Three lithium cells in a drone's battery pack have to be joined in series and brought out to two sockets, by an upright circuit board in a space 52.8 mm wide and 41.4 mm high, which a lip narrows to 50.2 mm over the lowest 2 mm. Heights are from the space's floor and x from its middle. The cells' tabs, 7 mm wide and 0.3 mm thick, come through at x = ±18 mm and heights of 6.5, 19.5 and 32.5 mm. At 14 mm height sit an XT60 socket at x = 9 mm, with two 4.3 mm solder cups 7.2 mm apart, one above the other, and a balance socket whose four 0.64 mm square pins stand in a column at x = -7.5 mm, 2.5 mm apart. Guides grip a 1.6 mm board at top and bottom. Current peaks at 60 A. The board carries the pack's 80 A fuse, and the balance lines are fused in the pack too; 1,000 packs a year.

Loose wires between tabs would be slow to solder and could chafe on the pouches, so the board itself makes the series connection. It is 49 × 40.8 mm, which leaves 0.6 mm of height for fitting it between the guides, and 1.6 mm thick to suit them.

Six slots, each 8 × 1 mm, let the board be pushed over all the tabs at once. They are wider than the tabs because pouch cells scatter, and each is set 0.35 mm high so that its tab lies on the slot's lower edge for soldering. The joints are then made on the open front.

Two 4.5 mm holes take the XT60's cups. Four 0.95 mm holes take the balance pins, which measure 0.91 mm over their corners. Both sockets share one height, so the pack's plugs sit side by side. It is an FR4 printed circuit board, routed with 1 mm corners.

Bare FR4 could neither carry the 60 A nor break a short circuit. The board therefore has copper 70 µm thick on both faces, at least 10 mm wide all along the main current's path and joined through plated slots and cup holes, an 80 A surface-mounted fuse in that path, and a 2 A fuse in each balance line. The 13 mm from one tab to the next then has 0.16 mΩ and gives off 0.6 W at 60 A; common 35 µm copper on one face would give off 2.3 W there.

The middle cell lies turned over, so that the copper runs straight up from tab to tab: at x = -18 mm from the lowest cell to the middle one, and at x = 18 mm from there to the top one. The pack's minus then comes out beside the XT60's lower cup, and its plus crosses above the balance pins to the upper cup, through the main fuse. With the sides swapped, the minus would have to pass under the balance pins, where less than 10 mm is left. The main fuse sits on the board's back, more than 22 mm up and within 13 mm of the middle, where the pack leaves 6.8 mm free behind the board.

CAD program (FreeCAD, mm):

```python
"""Tab board, lying flat: y is its height, with y = 0 at 20.4 mm above the space's floor, and z = 0 is its back, toward the cells.

TAB_BOARD_Z, PORT_Z and TAB_ZS are heights from 2 mm (TRAY_T) below that floor.
All sizes are finished ones, with copper (0.07 mm on each face) and plating; the copper's outline and the fuses aren't drawn.
"""

import FreeCAD as App
import Part
from FreeCAD import Vector

TRAY_T = 2
CELL = (49, 75, 13)
CELL_TAB = (18, 7, 0.3, 2)
TAB_BOARD = (49, 40.8, 1.6)
TAB_SLOT = (8, 1)
TAB_BOARD_Z = TRAY_T + TAB_BOARD[1] / 2
PORT_Z = 16  # centre of both sockets
XT60_X = 9
XT60_PITCH = 7.2
XT60_PIN = 4.5
XH_X = -7
XH_PINS = (2.5, 0.525, 0.64, 3.4, 0.95)
TAB_ZS = [TRAY_T + (k + 0.5) * CELL[2] for k in range(3)]
TAB_SLOT_YS = [z - TAB_BOARD_Z + (TAB_SLOT[1] - CELL_TAB[2]) / 2 for z in TAB_ZS]


def slot(x, y):
    length, width = TAB_SLOT
    r = width / 2
    a = length / 2 - r
    wire = Part.Wire([
        Part.LineSegment(Vector(x - a, y - r, 0), Vector(x + a, y - r, 0)).toShape(),
        Part.Arc(Vector(x + a, y - r, 0), Vector(x + a + r, y, 0), Vector(x + a, y + r, 0)).toShape(),
        Part.LineSegment(Vector(x + a, y + r, 0), Vector(x - a, y + r, 0)).toShape(),
        Part.Arc(Vector(x - a, y + r, 0), Vector(x - a - r, y, 0), Vector(x - a, y - r, 0)).toShape(),
    ])
    return Part.Face(wire).extrude(Vector(0, 0, TAB_BOARD[2]))


pitch, row, _, _, hole = XH_PINS
width, height, thickness = TAB_BOARD
board = Part.makeBox(width, height, thickness, Vector(-width / 2, -height / 2, 0))
corners = [e for e in board.Edges if abs(e.CenterOfMass.z - thickness / 2) < 1e-6]
board = board.makeFillet(1, corners)

cuts = [slot(x, y) for y in TAB_SLOT_YS for x in (-CELL_TAB[0], CELL_TAB[0])]
port_y = PORT_Z - TAB_BOARD_Z
for k in (-0.5, 0.5):
    cuts.append(Part.makeCylinder(XT60_PIN / 2, thickness, Vector(XT60_X, port_y + k * XT60_PITCH, 0)))
for k in (-1.5, -0.5, 0.5, 1.5):
    cuts.append(Part.makeCylinder(hole / 2, thickness, Vector(XH_X - row, port_y + k * pitch, 0)))

result = board.cut(cuts)
Part.show(result)
```
